When a pool robot's pump stops, or the robot is lifted out, the dirt in its tray must not fall back through the floor inlet. A flap on the inlet prevents this.

Mm; x and y from the inlet's middle, z above the pool floor.
- Inlet: 20 (x) by 110 (y), in a chimney 25 x 115 outside, with its top at z 25. The tray's floor inside is at z 16.
- Hinge seats: slots 3.5 wide at x -20, floor z 24.4, in webs from y 31.4 to 34.6 on both sides. Washers close them at z 27.8; they are 9 mm across and lie on 6.6 mm screw bosses at x -25, y 33 on both sides, which the flap must clear.
- The pump's flow, with about 0.2 kPa across the inlet, must open it. It must fall shut under water by itself, with no spring, so it may open to 60 degrees and no further.
- Lifted out, up to 120 mm of water stands on it.
- One per robot, 30,000 a year.

Closing by weight under water settles the material. Plain polypropylene floats and would hang open; with 30% glass it is about 1.13 times as dense as water and sinks. The flap weighs only about 0.01 N in water, while 0.2 kPa on 22 cm² pushes with 0.44 N, so the flow opens it easily.

The plate is 2 mm thick and 26.5 x 117 mm, and so covers the chimney's rim all round. A rib 3 mm high along its length keeps it flat. The 120 mm of water adds 2.6 N and only presses it shut.

Two arms carry 3 mm pegs at x -20. Behind the pegs the arms run on as 11 mm tails, which touch the tray's floor at 60 degrees, so the stop needs no other part. The mould parts through the middle of the pegs, which lets plate and pegs come out without slides.

CAD program (OpenSCAD, mm):

```openscad
// Suction flap. About its hinge; the tails meet the floor when it is open.

$fn = 96;

DRAFT = 1;  // degrees, on the rib
SIDES = [-1, 1];
TRAY_WALL = 3;
FLOOR_Z = 13;
INLET = [10, 55];
FLAP_PIVOT = [-20, 26];  // [x, z]
FLAP_EAR_Y = 31;
FLAP_OPEN = 60;

px = FLAP_PIVOT[0];
pz = FLAP_PIVOT[1];
tail = (pz - FLOOR_Z - TRAY_WALL - cos(FLAP_OPEN)) / sin(FLAP_OPEN);
x0 = -INLET[0] - 3 - px;
x1 = INLET[0] + 3.5 - px;
wide = INLET[1] + 3.5;
ear = FLAP_EAR_Y;


module rect(x0, x1, y0, y1) {
    translate([x0, y0]) square([x1 - x0, y1 - y0]);
}

module outline() {
    hull()
        for (sign = SIDES) {
            translate([x1 - 4, sign * (wide - 4)]) circle(4);
            translate([x0 + 3, sign * (wide - 3)]) circle(3);
        }
    // ears and tails, run into the blade
    for (side = [0, 1])
        mirror([0, side]) {
            rect(-1, x0 + 1, ear - 8, ear);
            rect(-tail, x0 + 1, ear - 8, ear - 3);
        }
}

// A block standing on z = 0, narrowing by the draft on all four sides.
module rib(size, height) {
    inset = 2 * height * tan(DRAFT);
    linear_extrude(height, scale = [1 - inset / size[0], 1 - inset / size[1]])
        square(size, center = true);
}

union() {
    translate([0, 0, -1]) linear_extrude(2) outline();
    translate([-px, 0, 1]) rib([1.4, 2 * (wide - 6)], 3);
    // hinge pegs
    for (sign = SIDES)
        translate([0, sign * (ear - 7), 0])
            rotate([-sign * 90, 0, 0])
                cylinder(d = 3, h = 12);
}
```
